A drone's receiver antenna is a soft T-shaped dipole that must stand nearly upright beside the tail without wandering into a propeller. Taking the holder's single M3 screw as datum, with x to the craft's left, y aft and z up from the 2 mm lid it stands on, the lid's straight edge runs along y at x 5.5, and blade tips sweep a circle of 127 mm radius about (137, 49.5) at z 2 to 5. The dipole has a rigid hub 5 mm across and 34 mm long, with thin whips at both ends and a 4.2 mm stem leaving its middle sideways; it weighs 3.4 g, shakes with the motors and sometimes catches in grass, and 3,000 holders are needed a year.

The blade passes close by, so the antenna has to keep its place. That rules out a rubbery plastic, and I mould the holder in PA6, stiff but springy enough for a catch.

A post 4.5 mm thick and 44 mm high leans 9 degrees aft. Two lugs reach out from it and end in rings of 5.3 mm bore, 27 mm from middle to middle, which hold the 5 mm hub near both ends. The lower lug stays well above the blade's path. The rings are drilled in line after moulding, with the drill in a bush, because it breaks into the upper ring's mouth.

The stem lies in a slot in the post. Two thirds of the way up, the slot narrows to 3.4 mm above and below a round seat, so the 4.2 mm stem snaps in and can't slide up or down.

The upper ring has a mouth through its outer end, because the antenna can't be put into two closed rings. The stem has to stay between the rings, which face each other about 25 mm apart, and the rigid hub is 34 mm long. With one end in a ring the hub tilts less than 7 degrees, about 3 mm at the other lug, and it needs nearly 7 mm to pass beside that lug. The mouth is 4.7 mm wide at the bore, so each side springs 0.15 mm to let the 5 mm hub in; the lower ring, next to the blade, stays closed. The lower whip is threaded through the lower ring first. The hub then snaps sideways into the upper one with its stem in the wide slot, 7 mm above the seat, where the hub's lower end is still 2 mm above the lower ring, and a push down brings hub and stem home. There the lower ring lets the hub tilt only those 3 mm at the mouth, and it would need over 5 mm to get out.

One screw alone would let the holder turn toward the blade. A lip reaches 1.8 mm down beside the lid's edge with 0.1 mm of play and stops that. A gusset stiffens the post above its 2 mm foot.

The part in build123d (millimetres):

```python
"""Dipole holder. The lower lug is a closed ring; the upper one has a mouth for the dipole's hub."""

from build123d import *

M3_CLEAR = 3.2
TAIL_POST = (12.5, 119.5)
TOP_SIDE = [(18, -52, 2), (16.5, -49.5, 2), (16.5, 31, 3), (18.5, 35, 3), (18.5, 45, 3), (16.5, 49, 3), (16.5, 100, 3), (18, 105, 3), (18, 124.5, 2), (10, 124.5, 1), (7.5, 122, 1.5)]
DRAFT = 1
HOLDER_TURN, HOLDER_LEAN, HOLDER_W, HOLDER_FOOT = 15, 9, 9, 2
HOLDER_POST, HOLDER_H, HOLDER_REACH, HOLDER_LUG_T, HOLDER_LUGS = (4.5, 9), 44, 20.5, 2.6, (15.5, 42.7)
HOLDER_SLOT, HOLDER_EYE_D, HOLDER_GUSSET = (4.6, 6, 41), 5.3, (1.4, 12)
HOLDER_CATCH_W, HOLDER_CATCH_H, HOLDER_CATCH_RAMP = 3.4, 3.2, 2.5  # the post's legs spring over the dipole's stem and keep its height
HOLDER_LIP, HOLDER_LIP_PLAY = 1.8, 0.1  # lies along the top plate's edge and keeps the holder from turning
HOLDER_MOUTH = (4.7, 1)  # width, and start beyond the hub's axis, so that the drill still starts in solid plastic
DIPOLE_X = 14.3
DIPOLE_MID = 29.2
DIPOLE_STEM_D = 4.2


def outline(corners):
    """A face inside straight sides and rounded corners."""
    with BuildSketch() as face:
        with BuildLine():
            FilletPolyline(*[c[:2] for c in corners], radius=[c[2] if len(c) > 2 else 0 for c in corners], close=True)
        make_face()
    return face.sketch


HOLDER_UP = Plane((0, 0, 0), x_dir=(1, 0, 0), z_dir=Vector(0, 0, 1).rotate(Axis.X, -HOLDER_LEAN))
HOLDER_SPLIT = sum(HOLDER_POST) / 2


def holder_moulding():
    """About its screw, on the lid; the lugs point along x, which on the craft is turned 15 degrees from left toward aft."""
    inner, outer = HOLDER_POST
    across = Plane((HOLDER_SPLIT, 0, 0), x_dir=HOLDER_UP.y_dir, z_dir=(1, 0, 0))
    slot_w, slot_low, slot_high = HOLDER_SLOT
    gusset_t, gusset_h = HOLDER_GUSSET
    with BuildPart() as holder:
        with BuildSketch(across):
            with Locations((0, HOLDER_H / 2 - HOLDER_LIP)):
                Rectangle(HOLDER_W, HOLDER_H + 2 * HOLDER_LIP)
        extrude(amount=(outer - inner) / 2, both=True, taper=DRAFT)
        extrude(Plane((0, 0, 0), x_dir=(1, 0, 0), z_dir=-HOLDER_UP.y_dir) * outline([(inner, HOLDER_H - 2), (inner + 2, HOLDER_H), (inner, HOLDER_H)]), amount=HOLDER_W, both=True, mode=Mode.SUBTRACT)
        with BuildSketch(across):
            with Locations((0, (slot_low + slot_high) / 2)):
                RectangleRounded(slot_w, slot_high - slot_low, 1)
            for side in (1, -1):
                catch = [(slot_w / 2, -HOLDER_CATCH_H - HOLDER_CATCH_RAMP), (slot_w / 2, HOLDER_CATCH_H + HOLDER_CATCH_RAMP), (HOLDER_CATCH_W / 2, HOLDER_CATCH_H), (HOLDER_CATCH_W / 2, -HOLDER_CATCH_H)]
                add(outline([(side * x, DIPOLE_MID + side * y) for x, y in catch]), mode=Mode.SUBTRACT)
            with Locations((0, DIPOLE_MID)):
                Circle(DIPOLE_STEM_D / 2)
        extrude(amount=outer, both=True, taper=-DRAFT, mode=Mode.SUBTRACT)
        for height in HOLDER_LUGS:
            with BuildPart():
                with BuildSketch(across):
                    with Locations((0, height)):
                        Rectangle(HOLDER_W, HOLDER_LUG_T)
                extrude(amount=HOLDER_REACH - HOLDER_SPLIT, taper=DRAFT)
                with BuildSketch(HOLDER_UP):
                    SlotOverall(2 * HOLDER_REACH, HOLDER_W + 1)
                extrude(amount=HOLDER_H + 1, mode=Mode.INTERSECT)
        mouth_w, mouth_from = HOLDER_MOUTH
        with BuildSketch(across.offset(DIPOLE_X + mouth_from - HOLDER_SPLIT)):
            with Locations((0, HOLDER_LUGS[1])):
                Rectangle(mouth_w, 2 * HOLDER_LUG_T)
        extrude(amount=HOLDER_REACH, taper=-DRAFT, mode=Mode.SUBTRACT)  # the hub snaps into the upper ring sideways
        with BuildSketch(Plane.YZ.offset(inner + 0.5)):
            with Locations((0, 0)):
                Rectangle(HOLDER_W - 1, 2 * HOLDER_FOOT + 0.1)
        extrude(amount=-2 * inner - 0.5, taper=0.6)
        with BuildPart():
            with BuildSketch(Plane(across.origin, x_dir=across.x_dir, z_dir=(1, 0, 0)).offset(inner + 0.5 - HOLDER_SPLIT)):
                with Locations((HOLDER_W / 2 - 0.6 - gusset_t / 2, gusset_h / 2)):
                    Rectangle(gusset_t, gusset_h + 2)
            extrude(amount=-2 * inner, taper=0.6)
            extrude(Plane.XZ * outline([(-inner + 1, 0), (outer, 0), (outer, gusset_h), (inner, gusset_h), (-inner + 1, HOLDER_FOOT)]), amount=HOLDER_W, both=True, mode=Mode.INTERSECT)
        split(bisect_by=Plane.XY.offset(-HOLDER_LIP))
        with BuildSketch():
            with Locations(Rot(0, 0, -HOLDER_TURN) * Pos(TOP_SIDE[-3][0] + HOLDER_LIP_PLAY - TAIL_POST[0], 0)):
                Rectangle(HOLDER_H, HOLDER_H, align=(Align.MAX, Align.CENTER))
            split(bisect_by=Plane.YZ.offset(HOLDER_SPLIT), keep=Keep.BOTTOM)
        extrude(amount=-2 * HOLDER_LIP, mode=Mode.SUBTRACT)
        Cylinder(M3_CLEAR / 2, 3 * HOLDER_FOOT, mode=Mode.SUBTRACT)
    return holder.part


with BuildPart() as holder:
    add(holder_moulding())
    with BuildSketch(HOLDER_UP):
        with Locations((DIPOLE_X, 0)):
            Circle(HOLDER_EYE_D / 2)
    extrude(amount=HOLDER_H + 1, mode=Mode.SUBTRACT)

result = holder.part
```
